The housing joins a robot's elbow joint to its forearm and holds four motors. Datum: elbow axis along y, x forward, z up.

- Reducer, face at y = 25: pilot Ø252, flange Ø300, twenty M12 on Ø276.
- Elbow motor, coaxial, face at y = −58: pilot Ø114.3, four M12 on Ø200.
- Forearm, face at x = 338 round y = 0, z = 200: spigot Ø170, sixteen M10 on Ø194.
- Three wrist motors, faces at x = 210: pilot Ø95, four M8 on Ø130, at (y, z) = (−114, 147), (−112, 258), (0, 272). Their pinions, up to Ø94, drive wheels up to Ø166 on the forearm's axis, in oil, from x = 236 to 297.
- The cover's back plates lie at y = 58.
- Lower arm, beyond the reducer: a rubber buffer on it, round y = 83, stops the housing when the forearm is raised 2° past its range. A Ø12 pin through the arm zeroes the joint in a reamed hole at (x, z) = (190, 5), face at y = 94.
- A 6001 bearing, Ø28 × 8, sits on the forearm's axis from x = 226 to 234 and steadies the innermost drive shaft.

It carries 166 kg at x = 1,432. The elbow drive peaks at 9,300 N·m. Every kilogram here loads the shoulder. Clean room; 150 a year.

Seven machined seats that face four ways, an oil room and a low weight call for one hollow casting. At 150 a year that means sand casting with a pack of cores, in A356, then milling in two set-ups, because each new clamping costs truth between the seats: first the forearm's face and bore and, through that bore, the 6001's seat, then, with the casting bolted down on that face by its three ears, the other five seats in one clamping on a five-axis machine.

A hollow beam, 105 wide with 24 mm side walls, leads from the elbow's drum to the gear case. The reducer's flange interrupts its far wall, so a collar of Ø344 carries that wall round the flange. A rib ties the top of the gear case to the beam. I estimate 79 MPa in the root's fillet at the drive's peak, still to be tested.

Between elbow motor and reducer stands a 28 mm wall with a lip-seal seat and a weep hole, so leaking grease runs out before it reaches the brake. The gear case has an M8 filler in its side and an M8 drain in its floor.

CAD program (FreeCAD, mm):

```python
"""Elbow housing."""

import math
import FreeCAD as App
import Part
from FreeCAD import Vector

X, Y, Z = Vector(1, 0, 0), Vector(0, 1, 0), Vector(0, 0, 1)
PITCH = {3: 0.5, 4: 0.7, 5: 0.8, 6: 1, 8: 1.25, 10: 1.5, 12: 1.75, 14: 1, 16: 2, 20: 2.5}
CLEARANCE = {3: 3.4, 4: 4.5, 5: 5.5, 6: 6.6, 8: 9, 10: 11, 12: 13.5, 16: 17.5}
LEAD_IN = 1.5
GRIP = 0.006
SEAT_PLAY = 0.04
DOWEL = (10, 20)


class Holes:
    """Like holes in a face that looks along `face`. Spots are the other two coordinates at that level, or whole points if level is None."""

    def __init__(self, face, level, spots, d, depth, kind="drill", spare=3, pointed=False):
        self.face, self.d, self.depth = face, d, depth
        self.kind = kind  # or "tap", "ream"
        self.spare = spare  # pitches drilled past the thread
        self.pointed = pointed
        self.mouths = [Vector(s) if level is None else point(face, level, *s) for s in spots]


class Reducer:
    """A cycloidal reducer; depths count back from its output face."""

    def __init__(self, pilot_d, flange, case_spots):
        self.flange, self.case_spots = flange, case_spots
        self.case_seat = pilot_d / 2 + SEAT_PLAY


class Motor:
    def __init__(self, square, pilot_d, bolt_circle):
        self.square, self.bolt_circle = square, bolt_circle
        self.seat = pilot_d / 2 + SEAT_PLAY


def point(axis, level, u=0, v=0):
    return Vector(level, u, v) if axis.x else Vector(u, level, v) if axis.y else Vector(u, v, level)


def polar(r, angle, centre=(0, 0)):
    return centre[0] + r * math.cos(math.radians(angle)), centre[1] + r * math.sin(math.radians(angle))


def circle_of(count, d, start=0, centre=(0, 0)):
    return [polar(d / 2, start + 360 * k / count, centre) for k in range(count)]


def grid(us, vs):
    return [(u, v) for u in us for v in vs]


def shifted(spots, centre):
    return [(u + centre[0], v + centre[1]) for u, v in spots]


def oblong(us, vs, r=0):
    return [(us[0], vs[0], r), (us[1], vs[0], r), (us[1], vs[1], r), (us[0], vs[1], r)]


def centred(width, height, r=0, centre=(0, 0)):
    return oblong((centre[0] - width / 2, centre[0] + width / 2), (centre[1] - height / 2, centre[1] + height / 2), r)


def tapped(face, level, spots, size, depth):
    return Holes(face, level, spots, size, depth, "tap")


def tapped_blind(face, level, spots, size, depth):
    """In the wall of a grease chamber, which the drill must not break through."""
    return Holes(face, level, spots, size, depth, "tap", spare=1.6)


def reamed(face, level, spot, d, depth):
    return Holes(face, level, [spot], d, depth, "ream")


def dowelled(face, level, spot, dowel=DOWEL):
    """One of the two holes of a dowel that clocks a joint"""
    return reamed(face, level, spot, dowel[0], dowel[1] / 2 + 1)


def weep(motor_face, r, angle, centre=(0, 0)):
    """Opens the room between a main motor and its reducer's seal: a leak shows before grease reaches the brake"""
    mouth, end = point(Y, motor_face + 17, *polar(r, angle, centre)), point(Y, motor_face + 9, *polar(54, angle, centre))
    return Holes((mouth - end).normalize(), None, [mouth], 11, (mouth - end).Length, pointed=True)


def passing(face, level, spots, size, depth):
    return Holes(face, level, spots, CLEARANCE[size], depth)


ELBOW_OFFSET = 200
MAIN_MOTOR = Motor(176, 114.3, 200)
WRIST_MOTOR = Motor(110, 95, 130)
REDUCER_3 = Reducer(252, (32, 60), circle_of(20, 276))
INPUT_SEAL = (48, 70, 8)
MOTOR_SHOULDER = 6
ZERO_SPOTS = {3: (190, 5)}
ZERO_PINS = {3: 12}


def zeroing(axis, face, level, depth):
    return reamed(face, level, ZERO_SPOTS[axis], ZERO_PINS[axis], depth)


def motor_spots(motor, centre=(0, 0)):
    return circle_of(4, motor.bolt_circle, 45, centre)


REDUCER_3_Y = 85
MOTOR_3_Y, ELBOW_DRUM_R = -58, 155
ELBOW_FACE = REDUCER_3_Y - REDUCER_3.flange[1]
GEAR_CASE_X, GEAR_ROOM_X, GEAR_CASE_BORE = (210, 338), (234, 311), 170
GEAR_CASE_FLOOR, OIL_PLUG_X = 87, 275
GEAR_ROOM_STEP, TWIST_ROOMS = 257, (112, 62)  # behind the bend gear the back wall is 47 thick, but for the rooms of the twist gear and its pinion
ELBOW_ROOM, ELBOW_WINDOW = [(118, 146, 4), (150, 152, 20), (206, 152, 24), (206, 92, 14), (236, 54, 10), (186, 0, 6), (176, 62), (142, 118)], (174, 114)
BEAM_Y, BEAM_TOP, BEAM_ROUND, BEAM_FILLET, BEAM_WALL = (-47, 58), 205, 22, 9.5, 24
BEAM = [(0, 0), (44, 162), (130, 180, 60), (170, BEAM_TOP, 40), (250, BEAM_TOP), (296, 130), (296, 92), (158, -55)]
BEAM_ROOT = [(0, 0), (296, 130), (296, 92), (112, -104)]
COLLAR_R, COLLAR_FILLET = (155, 172), 4  # a collar carries the beam's far wall right round the flange of reducer 3
COLLAR = [(ELBOW_DRUM_R, -20, 20), (COLLAR_R[1], 10, 20), (COLLAR_R[1], BEAM_Y[1], 2)]
COLLAR_FLAT, COLLAR_FLAT_ANGLE = 161, -42  # clears the underside of the cover
TOOLING_EARS, TOOLING_EAR_X = [(-181, 115), (-181, 295), (25, 339)], (313, 327)  # bolt the casting on its forearm's face while the motors' seats are cut
RIB_BACK = [(152, 228), (214, 276, 20), (284, 276, 10), (284, 200)]
ELBOW_RIB = {66: [(76, 140), (76, 168), *RIB_BACK, (216, 140)], 80: [*RIB_BACK, (216, 166)]}
ELBOW_LUG, ELBOW_LUG_Y = [(166, -10, 4), (204, -12, 6), (270, 59, 4), (256, 77, 2), (166, 12, 2)], (40, 94)  # end stop: its upper face meets the lower arm's buffer squarely, 2 degrees past the range
SPUR_MODULE = 2
AXIS_4 = (0, ELBOW_OFFSET)
WRIST_PAIRS = {4: dict(teeth=(45, 81), angle=205), 5: dict(teeth=(45, 81), angle=152.5), 6: dict(teeth=(23, 49), angle=90)}
WRIST_MOTORS = {k: polar(SPUR_MODULE * sum(pair["teeth"]) / 2, pair["angle"], AXIS_4) for k, pair in WRIST_PAIRS.items()}
FOREARM_SCREWS, FOREARM_DOWELS = circle_of(16, 194, 11.25), (97, -108.5)  # y of the dowel at the elbow and at the wrist
COVER_RIM = 58
STRAP_SCREWS = grid((-126,), (15, 46))
BACK_PLATE_SCREWS = [(300, 312), *[polar(172, angle) for angle in (115, 165, 195, 275)], (163, -36), (200, 76), (255, 85)]
ELBOW_HOLES = {
    "reducer": tapped(Y, ELBOW_FACE, REDUCER_3.case_spots, 12, 26),
    "motor 3": tapped_blind(-Y, MOTOR_3_Y, motor_spots(MAIN_MOTOR), 12, 20),
    "wrist motors": tapped_blind(-X, GEAR_CASE_X[0], [s for centre in WRIST_MOTORS.values() for s in motor_spots(WRIST_MOTOR, centre)], 8, 16),
    "forearm": tapped_blind(X, GEAR_CASE_X[1], shifted(FOREARM_SCREWS, AXIS_4), 10, 19.5),
    "grease 3": tapped(-Y, MOTOR_3_Y, [(106, 0), (0, -106)], 6, 28),
    "oil drain": tapped(-Z, GEAR_CASE_FLOOR, [(OIL_PLUG_X, WRIST_MOTORS[4][0])], 8, 14),  # at the lowest point of the gear case's oil bath
    "oil filler": tapped(-Y, -174, [(OIL_PLUG_X, WRIST_MOTORS[5][1])], 8, 14),
    "weep": weep(MOTOR_3_Y, ELBOW_DRUM_R + 2, 250),
    "tooling": passing(X, TOOLING_EAR_X[1], TOOLING_EARS, 6, TOOLING_EAR_X[1] - TOOLING_EAR_X[0]),
    "dowel": dowelled(X, GEAR_CASE_X[1], (FOREARM_DOWELS[0], ELBOW_OFFSET)),
    "zero": zeroing(3, Y, ELBOW_LUG_Y[1], 16),
    "strap": tapped(-Y, MOTOR_3_Y, STRAP_SCREWS, 8, 16),
    "back plate": tapped(Y, COVER_RIM, BACK_PLATE_SCREWS, 5, 11),
    "vents": Holes(Y, BEAM_Y[1], circle_of(3, 34, 0, ELBOW_WINDOW), 9, BEAM_WALL),
}
ELBOW_MOUTHS = {"reducer": (Y, ELBOW_FACE, REDUCER_3.case_seat, (0, 0)), "forearm": (X, GEAR_CASE_X[1], GEAR_CASE_BORE / 2, AXIS_4), "seal": (-Y, MOTOR_3_Y + MOTOR_SHOULDER, INPUT_SEAL[1] / 2, (0, 0))}
GEAR_CASE_PLAN = [(56, GEAR_CASE_FLOOR, 14), (56, 332, 14), (-174, 332, 24), (-174, GEAR_CASE_FLOOR, 14)]
MOTOR_PAD = [(56, 216, 9), *GEAR_CASE_PLAN[1:], (-59, 87), (-59, 216)]  # 1 proud of the cast face
BEARINGS = {6001: (12, 28, 8)}


def outline(place, corners):
    """A polygon of (u, v) or (u, v, radius) corners."""
    points = [place(*c[:2]) for c in corners]
    bends = []
    for k, (corner, p) in enumerate(zip(corners, points)):
        radius = corner[2] if len(corner) > 2 else 0
        if not radius:
            bends.append((p, None, p))
            continue
        before = (points[k - 1] - p).normalize()
        after = (points[(k + 1) % len(points)] - p).normalize()
        half = before.getAngle(after) / 2
        reach = radius / math.tan(half)
        middle = p + (before + after).normalize() * (radius / math.sin(half) - radius)
        bends.append((p + before * reach, middle, p + after * reach))
    edges = []
    for k, (start, middle, end) in enumerate(bends):
        edges.append(Part.LineSegment(bends[k - 1][2], start).toShape())
        if middle is not None:
            edges.append(Part.Arc(start, middle, end).toShape())
    return Part.Face(Part.Wire(edges))


def prism(axis, start, end, corners):
    return outline(lambda u, v: point(axis, start, u, v), corners).extrude(axis * (end - start))


def rod(axis, start, end, d, centre=(0, 0)):
    return Part.makeCylinder(d / 2, end - start, point(axis, start, *centre), axis)


def turned(axis, profile, centre=(0, 0), start=0):
    """Revolves (radius, level) corners about an axis."""
    origin, out = point(axis, 0, *centre), point(axis, 0, *polar(1, start))
    return outline(lambda r, level: origin + out * r + axis * level, profile).revolve(origin, axis, 360)


def joined(body, *parts):
    for part in parts:
        body = body.fuse(part).removeSplitter()
    return body


def carved(body, *cutters):
    for cutter in cutters:
        body = body.cut(cutter).removeSplitter()
    return body


def drills(holes):
    steps = [(holes.d, holes.depth)]
    if holes.kind == "tap":
        steps.append((tap_drill(holes.d), holes.depth + holes.spare * PITCH[holes.d]))
    profile, top = [(0, 0)], 0
    for d, depth in steps:
        profile += [(d / 2, -top), (d / 2, -depth)]
        top = depth
    tip = 0.3 * holes.d if holes.d > 20 or holes.pointed else 0
    cutter = turned(Z, [*profile, (0, -top - tip)])
    return [cutter.transformed(App.Placement(mouth, App.Rotation(Z, holes.face)).toMatrix()) for mouth in holes.mouths]


def lead_in(face, level, r, centre, size=LEAD_IN):
    """Chamfers the mouth of a bore, so that it cuts no O-ring and no hand."""
    out = face.x + face.y + face.z
    return turned(face * out, [(r - 1, level), (r + size, level), (r - 1, level - out * (size + 1))], centre)


def tap_drill(size):
    return round(size - PITCH[size] + 0.001, 1)


def motor_seat(face):
    """Pilot and lip seal seat of a coaxial main motor, through a wall of 28"""
    return [(MAIN_MOTOR.seat, face + 6), (35, face + 6), (35, face + 22), (29, face + 22), (29, face + 28)]


back, front, wall = GEAR_CASE_X[0], GEAR_CASE_X[1], GEAR_CASE_X[0] + 1

housing = prism(Y, *BEAM_Y, BEAM)
housing = housing.makeFillet(BEAM_ROUND, [e for e in housing.Edges if e.CenterOfMass.y < BEAM_Y[0] + 0.01 and e.BoundBox.ZMin > 160])

# the gear case meets the beam's near side and top in a fillet
housing = joined(housing, prism(X, wall, GEAR_ROOM_X[1], oblong((-100, BEAM_Y[1]), (GEAR_CASE_FLOOR, 260))))
corner = [
    e for e in housing.Edges
    if abs(e.CenterOfMass.x - wall) < 0.01 and BEAM_Y[0] - 1 < e.CenterOfMass.y < 40 and 100 < e.CenterOfMass.z < BEAM_TOP + 1
]
housing = housing.makeFillet(BEAM_FILLET, corner)

housing = joined(
    housing,
    prism(Y, BEAM_Y[0], ELBOW_FACE - 3, BEAM_ROOT),
    prism(X, wall, GEAR_CASE_X[1] - 11, GEAR_CASE_PLAN),
    turned(X, [(0, wall), (97, wall, 8), (97, 298, 5), (108, 306, 3), (108, front), (0, front)], AXIS_4, start=180),
    *[prism(Y, BEAM_Y[1] - 4, side, plan) for side, plan in ELBOW_RIB.items()],
)
housing = carved(housing, prism(X, 100, wall, centred(WRIST_MOTOR.square + 6, WRIST_MOTOR.square + 4, 9, WRIST_MOTORS[6])))
housing = joined(
    housing,
    prism(X, back, wall, MOTOR_PAD),
    *[prism(X, *TOOLING_EAR_X, centred(24, 24, 4, ear)) for ear in TOOLING_EARS],
    turned(Y, [(0, MOTOR_3_Y), (144, MOTOR_3_Y), (144, MOTOR_3_Y + 3), (ELBOW_DRUM_R, MOTOR_3_Y + 3, 8), *COLLAR, (0, BEAM_Y[1])], start=20),
)
flat = [polar(side, COLLAR_FLAT_ANGLE + 90, polar(out, COLLAR_FLAT_ANGLE)) for side, out, _ in oblong((-70, 70), (COLLAR_FLAT, COLLAR_R[1] + 1))]
housing = carved(housing, prism(Y, MOTOR_3_Y, BEAM_Y[1], flat))
housing = joined(housing, prism(Y, *ELBOW_LUG_Y, ELBOW_LUG))
for centre in BACK_PLATE_SCREWS:
    housing = joined(
        housing,
        rod(Y, -10, ELBOW_FACE - 3, 38 if math.hypot(*centre) < 180 else 20, [c * 0.94 for c in centre]),
        rod(Y, -4, COVER_RIM, 20, centre),
    )

housing = carved(
    housing,
    prism(Y, BEAM_Y[0] + BEAM_WALL, BEAM_Y[1] - BEAM_WALL, ELBOW_ROOM),
    rod(Y, -60, 0, 60, ELBOW_WINDOW),
    rod(X, GEAR_ROOM_STEP, GEAR_ROOM_X[1], 174, AXIS_4),
    rod(X, GEAR_ROOM_X[1] - 1, front, GEAR_CASE_BORE, AXIS_4),
    rod(X, GEAR_ROOM_X[0], GEAR_ROOM_STEP, TWIST_ROOMS[0], AXIS_4),
    rod(X, back, GEAR_ROOM_STEP + 10, TWIST_ROOMS[1], WRIST_MOTORS[6]),
    rod(X, back, back + MOTOR_SHOULDER, 2 * WRIST_MOTOR.seat, WRIST_MOTORS[6]),
)
for axis in (4, 5):
    housing = carved(
        housing,
        rod(X, *GEAR_ROOM_X, 100, WRIST_MOTORS[axis]),
        rod(X, back, GEAR_ROOM_X[0] + 1, 2 * WRIST_MOTOR.seat, WRIST_MOTORS[axis]),
    )
housing = carved(
    housing,
    turned(Y, [(0, -70), (MAIN_MOTOR.seat, -70), *motor_seat(MOTOR_3_Y), (120, MOTOR_3_Y + 28, 5), (120, -8), (REDUCER_3.case_seat, -8),
               (REDUCER_3.case_seat, ELBOW_FACE), (COLLAR_R[0], ELBOW_FACE, COLLAR_FILLET), (COLLAR_R[0], 70), (0, 70)], start=180),
    rod(X, GEAR_ROOM_X[0] - 8, GEAR_ROOM_X[0], BEARINGS[6001][1] - 2 * GRIP, AXIS_4),
    rod(X, GEAR_ROOM_X[0] - 11, GEAR_ROOM_X[0], 22, AXIS_4),
    *[lead_in(*mouth) for mouth in ELBOW_MOUTHS.values()],
)
housing = housing.cut([cutter for holes in ELBOW_HOLES.values() for cutter in drills(holes)]).removeSplitter()

result = housing
Part.show(result)
```
